- Clamps the rear edge of a rubber flap that covers the inlet inside a robot vacuum's dirt bin.
- Datum: top of the middle screw boss; x along the row, y toward the rear.
- Bosses: three, at x = -35, 0 and 35, for 2.6 mm screws; 5.4 mm across at the top, all at z = 0.
- Flap: silicone, 1 mm thick, lying at z = 0 on a 1.1 mm rib that joins the bosses. It runs from x = -46 to 46 and back to y = 4.5, with a 5.4 mm hole at each boss.
- The flap's thin hinge band begins at y = -3.5 and must stay free.
- Filter: begins at y = 7.
- Load: screw force, and the flap's flutter in the air stream. Dust and hair pass by.
- 50,000 a year.

Silicone creeps and bulges if screws simply squeeze it, so the strip sets the squeeze itself. Three collars, 5.2 mm across and 0.8 long, pass through the flap's holes and seat on the bosses. Beside them the 1 mm flap is then pressed by a fifth, however hard the screws are turned.

The strip is 84 mm long, 7 wide and 1.6 thick. Its front edge lies exactly at the start of the hinge band, so the flap bends where it is thin. Its rear edge leaves 3.5 mm to the filter. The ends are rounded with a 2 mm radius.

Between screws 35 mm apart the squeeze is weaker. To press silicone of about 2 MPa by a fifth on the 1.1 mm rib takes 2 x 0.2 x 1.1 = 0.44 N per mm. Under that the ABS strip (2300 MPa, 7 x 1.6 mm, held level at the screws) would bow by 0.44 x 35^4 / (384 x 2300 x 2.39) = 0.3 mm, more than the whole squeeze of 0.2 mm. So it bows until the two balance, and less than half of the squeeze is left midway. That is enough here: the strip still touches the flap, the collars keep it from slipping out, and its rear edge has nothing to seal. The part is injection moulded and lies wholly in one mould half.

The part in OpenSCAD (millimetres):

```openscad
// Flap strip. The brief's datum, the top of the middle boss, lies at (0, 24, -0.8) here; the axes point the same way.

$fn = 96;

THIN = 1.6;
SCREW = [2.6, 8];
OVAL_SPAN = 80;
FLAP_SCREWS = [for (x = [-35, 0, 35]) [x, 24]];
FLAP_PRESSED = 0.8;
COLLAR_D = 5.2;
eps = 0.01;

function clearance(screw) = screw[0] + 0.3;

module bored(d, z0, z1) {
    translate([0, 0, z0 - eps])
        cylinder(d = d, h = z1 - z0 + 2 * eps);
}

module plate(w, h, r, at = [0, 0]) {
    translate(at)
        offset(r = r)
            square([w - 2 * r, h - 2 * r], center = true);
}

// Its collars seat on the bosses when the flap is squeezed by a fifth.
module flap_strip() {
    difference() {
        union() {
            linear_extrude(THIN)
                plate(OVAL_SPAN + 4, 7, 2, FLAP_SCREWS[1]);
            for (p = FLAP_SCREWS)
                translate([p[0], p[1], -FLAP_PRESSED])
                    cylinder(d = COLLAR_D, h = FLAP_PRESSED + THIN / 2);
        }
        for (p = FLAP_SCREWS)
            translate(p)
                bored(clearance(SCREW), -FLAP_PRESSED, THIN);
    }
}

flap_strip();
```
